A bridge across the top of a pool robot carries two lids and lets the pump's jet out. Datum: centre of its top face; x travel, y across, z up, in mm.
- Pump duct: bore 73, on the centre, ends at z -19.3. 16 m³/h leaves upward, and a 12 mm finger must not reach the impeller.
- Lid hinges: pins Ø4 x 32 at x ±17, z 5, centred at y ±152. The lids' knuckles leave 20.3 mm between them. Opened lids lean on this part.
- Hull: supporting ribs at x ±41, z -5, beyond y ±166; one 4.2 mm screw through each side wall at x 0, z -5.
- Dry box below: top at z -13, x ±24.5, from y 52.
- Through the top: Ø31 cap at y 98, the cap's strap, 8 x 1.1, anchored at y 116.3, 36 x 7 lens at y 68, and a switch at y 126 with two Ø6 pins 9.5 apart, sliding 14 along x.
- The rims of the filter baskets lie along both long edges at z -3.3.
- Chlorinated water, some sun; 20,000 a year.

The part is a shallow ribbed tray with many openings in one face, which suits an ABS moulding with 2.5 mm walls. The tray is 94 mm wide and 17 mm deep. ABS dulls sooner than ASA in the strip that sees sun; I accept that here.

The mould parts at screw level, 5 mm below the top, so the sides lean both ways from there. A slide at each end forms the screw's pilot hole and the hinge holes.

The grille lies in a 76 mm well. Eighteen curved ribs, 1.6 mm wide, run from a 24 mm hub through a 60 mm ring. The widest gap inside the ring, measured along it, is about 8.4 mm and the radial gap outside it is 7.0 mm, so a 12 mm finger stops.

Closed hinge lugs have 3.95 mm holes that grip the 4 mm pins. Ribs stand under the places where the opened lids' inner heels land. Narrow ledges along both sides lie under the basket rims.

The model, in CadQuery:

```python
"""Spine. Its top face lies at Z = 227 here: take 227 off for the brief's z."""

import math
import cadquery as cq

DRAFT, FINE = 1, 0.6  # usual draft; draft of ribs, bores and teeth
WALL = 2.5
COVE = 1.2
ROOT = 0.8
PILOT = {2.2: 1.7, 2.9: 2.3, 3.5: 2.8, 4.2: 3.4}  # holes for thread-forming screws
UP = (0, 0, 1)
DOWN = (0, 0, -1)
NORTH = (0, 1, 0)
SOUTH = (0, -1, 0)
SIDES = (-1, 1)
SHELL_SCREW_Z = 222
TUB = [(117, 137.8, 166), (232, 139.8, 172.6)]  # lower part
SPINE_X, SPINE_Y, SPINE_Z, SPINE_DEEP = 47, 164, 227, 17
OUTLET_D, GRILLE_Z, GRILLE_HUB, GRILLE_RING, GRILLE_RIBS = 76, 212, 24, 60, 18
HINGE_X, HINGE_Z, HINGE_D, HINGE_PIN = 17, 232, 9, 4
LUG_Y, KNUCKLE = (142.3, 162), 6.5
LENS_Y, LENS_LONG, LENS_WIDE, BEZEL = 68, 36, 7, 1.4
SPINE_SLOTS, DIMPLE_Y, LUG_RECESS = [(-19, 108, 8), (-6, 134.2, 15)], 144, (6, 11.5)  # a slot is (x, y, length)
SOCKET_Y = 98
CAP_D = 31
TETHER = [(0, 0.65), (13, 0.65), (24, 8.5), (32, 6), (31, -3), (18.3, -3), (18.3, -17.5)]  # middle of the strap, from the top of the cap: long enough that the cap hangs aside
SLIDER_Y = 126
SLIDER_TRAVEL = 14
SLIDER_KEY = 9.5
RIM_X = (48.5, 142)
RIM_Y = 157
RIM_TOP = 226


def slope(angle):
    return math.tan(math.radians(angle))


def peg(at, d, length, way=UP, draft=DRAFT):
    """A round boss or core pin: d across at its root, narrowing along way."""
    at, way = cq.Vector(*at), cq.Vector(*way)
    if draft:
        solid = cq.Solid.makeCone(d / 2, d / 2 - length * slope(draft), length, at, way)
    else:
        solid = cq.Solid.makeCylinder(d / 2, length, at, way)
    return cq.Workplane(obj=solid)


def hole(at, d, length, way=UP):
    return peg(at, d, length, way, 0)


def pilot(at, size, deep, way=UP):
    """A cored hole for a thread-forming screw, from its mouth."""
    return peg(at, PILOT[size] + deep * slope(FINE), deep, way, FINE)


def outline(z, x0, x1, y0, y1, r=0):
    points = [cq.Vector(x, y, z) for x, y in ((x0, y0), (x1, y0), (x1, y1), (x0, y1))]
    wire = cq.Wire.makePolygon(points, close=True)
    return wire.fillet2D(r, wire.Vertices()) if r else wire


def stack(*rows):
    """Straight walls through rounded rectangles (z, x0, x1, y0, y1, r)."""
    return cq.Workplane(obj=cq.Solid.makeLoft([outline(*row) for row in rows], True))


def pad(x0, x1, y0, y1, z0, z1, r=0, draft=DRAFT):
    """A rib, block or pocket with its root at z0, narrowing toward z1."""
    (x0, x1), (y0, y1), t = sorted((x0, x1)), sorted((y0, y1)), abs(z1 - z0) * slope(draft)
    return stack((z0, x0, x1, y0, y1, r), (z1, x0 + t, x1 - t, y0 + t, y1 - t, r and max(r - t, 0.3)))


def across(points, y0, y1):
    """A section of (x, z) points, drawn straight from y0 to y1."""
    return cq.Workplane("XZ", origin=(0, y0, 0)).polyline(points).close().extrude(y0 - y1)


def twins(shape):
    """The shape, and its like on the other side of the plane y = 0."""
    return shape.mirror("XZ", union=True)


def spine_holes():
    """Holes for the hinge pins and for the screws in both ends."""
    holes = pilot((0, 175, SHELL_SCREW_Z), 4.2, 23, SOUTH)
    for s in SIDES:
        holes = holes.union(hole((s * HINGE_X, LUG_Y[0] - KNUCKLE - 1, HINGE_Z), HINGE_PIN - 0.05, 100, NORTH))
    return twins(holes)


def spine_body():
    """Widest at the level of its screws, where the mould parts."""
    levels = [(z, abs(z - SHELL_SCREW_Z) * slope(FINE) + 0.2) for z in (SPINE_Z - SPINE_DEEP, SHELL_SCREW_Z, SPINE_Z)]
    return stack(*((z, t - SPINE_X, SPINE_X - t, t - SPINE_Y, SPINE_Y - t, 3.5 - t) for z, t in levels))


def tub_body(by):
    return stack(*((z, by - x, x - by, by - y, y - by, 5 - by) for z, x, y in TUB))


low, roof, wall_y = SPINE_Z - SPINE_DEEP, SPINE_Z - WALL, TUB[-1][2] - WALL

spine = (
    spine_body()
    .edges(">Z").fillet(1.2)
    .cut(pad(WALL - SPINE_X, SPINE_X - WALL, WALL - SPINE_Y, SPINE_Y - WALL, low, roof, COVE + 0.3, FINE))
    .union(peg((0, 0, roof + 1), OUTLET_D + 4.6, roof + 1 - GRILLE_Z + 4, DOWN))  # outlet well
    .edges(cq.selectors.BoxSelector((-SPINE_X, -SPINE_Y, roof - 0.01), (SPINE_X, SPINE_Y, roof + 0.01)))
    .fillet(1)
    .cut(peg((0, 0, SPINE_Z), OUTLET_D, SPINE_Z - GRILLE_Z, DOWN))
    .cut(peg((0, 0, GRILLE_Z - 4), OUTLET_D - 0.4, 4))
)

rib = (
    cq.Workplane("XY", origin=(0, 0, GRILLE_Z))
    .moveTo(GRILLE_HUB / 2 - 1, 0)
    .threePointArc((25, 2.4), (OUTLET_D / 2 - 2, 12.5))
    .offset2D(0.8)
    .extrude(3)
)
grille = cq.Workplane("XY", origin=(0, 0, GRILLE_Z)).circle(GRILLE_HUB / 2).extrude(3)
for k in range(GRILLE_RIBS):
    grille = grille.union(rib.rotate((0, 0, 0), (0, 0, 1), k * 360 / GRILLE_RIBS))
ring = (
    cq.Workplane("XY", origin=(0, 0, GRILLE_Z))
    .circle(GRILLE_RING / 2 + 0.8)
    .circle(GRILLE_RING / 2 - 0.8)
    .extrude(3)
)
spine = spine.union(grille.union(ring)).cut(hole((0, 0, GRILLE_Z + 2.5), 4, 1))

spine = spine.union(twins(pad(0.5 - SPINE_X, SPINE_X - 0.5, SPINE_Y - 2, SPINE_Y + 5.2, SHELL_SCREW_Z, roof)))  # stands on the tub's ribs, and closes the gap to its wall
spine = spine.union(twins(pad(1 - SPINE_X, SPINE_X - 1, LUG_Y[0] - 4.3, LUG_Y[0] - 2.5, roof + 1, roof - 9)))  # ribs under the inner heels
for side in SIDES:
    spine = spine.union(pad(side * (SPINE_X - 1), side * (SPINE_X + 5), -RIM_Y, RIM_Y, SHELL_SCREW_Z, RIM_TOP - 2.35))  # ledge for the basket
    spine = spine.union(twins(pad(side * (SPINE_X - 2), side * (RIM_X[0] + 0.1), 110, 116, SHELL_SCREW_Z + 1, RIM_TOP)))  # guides of the basket
    spine = spine.union(twins(pad(side * 5, side * 12, SPINE_Y - 2, SPINE_Y + 4.9, roof - 1, SPINE_Z)))  # seats of the outer heels
    x = side * HINGE_X
    lug = (
        across([(x - HINGE_D / 2 - 0.1, SPINE_Z - 1), (x + HINGE_D / 2 + 0.1, SPINE_Z - 1), (x + HINGE_D / 2, HINGE_Z), (x - HINGE_D / 2, HINGE_Z)], *LUG_Y)
        .union(hole((x, LUG_Y[0], HINGE_Z), HINGE_D, LUG_Y[1] - LUG_Y[0], NORTH))
        .intersect(pad(-40, 40, *LUG_Y, SPINE_Z - 1, HINGE_Z + 6))
    )
    spine = spine.union(twins(lug))

web = across([(-4.2, SHELL_SCREW_Z), (4.2, SHELL_SCREW_Z), (4.3, roof + 2), (-4.3, roof + 2)], wall_y - 20, wall_y)
boss = (
    hole((0, wall_y, SHELL_SCREW_Z), 8.4, 20, SOUTH)
    .union(web)
    .intersect(tub_body(WALL))
    .intersect(pad(-9, 9, wall_y - 20, 180, roof + 2, low))
)
spine = spine.union(twins(boss))  # screw bosses


def at_rib_root(edge):
    """Whether an edge joins a rib under the inner heels to the roof."""
    at = edge.Center()
    return abs(at.z - roof) < 0.01 and abs(at.x) < HINGE_X and LUG_Y[0] - 5 < abs(at.y) < LUG_Y[0]


spine = spine.edges().filter(at_rib_root).fillet(ROOT)

lens_long, lens_wide = LENS_LONG + 0.8, LENS_WIDE + 0.8
inset = BEZEL / 2 * slope(60)
bezel = (
    cq.Workplane("XY", origin=(0, LENS_Y, SPINE_Z))
    .slot2D(lens_long + 2 * BEZEL, lens_wide + 2 * BEZEL)
    .workplane(offset=-BEZEL / 2)
    .slot2D(lens_long + 2 * (BEZEL - inset), lens_wide + 2 * (BEZEL - inset))
    .loft(ruled=True)
)
spine = spine.cut(bezel).cut(peg((0, DIMPLE_Y, SPINE_Z), 4.5, 0.5, DOWN, 45))
for s in SIDES:
    spine = spine.cut(twins(pad(*(s * x for x in LUG_RECESS), LUG_Y[0] + 2, LUG_Y[1] - 2, SPINE_Z, SPINE_Z - 1.2, 0, 3)))

openings = cq.Workplane("XY", origin=(0, 0, SPINE_Z))
for x, y, long in SPINE_SLOTS:
    openings = openings.moveTo(x, y).rect(long, 1.8)
openings = (
    openings
    .moveTo(0, LENS_Y).slot2D(lens_long, lens_wide)
    .moveTo(0, SOCKET_Y).circle(CAP_D / 2 + 0.6)
    .moveTo(-SLIDER_KEY / 2, SLIDER_Y).slot2D(SLIDER_TRAVEL + SLIDER_KEY + 6.3, 6.3)
    .moveTo(0, SOCKET_Y + TETHER[-1][0]).rect(8.4, 1.4)
    .extrude(-WALL)
)

result = spine.cut(openings).cut(spine_holes())
```
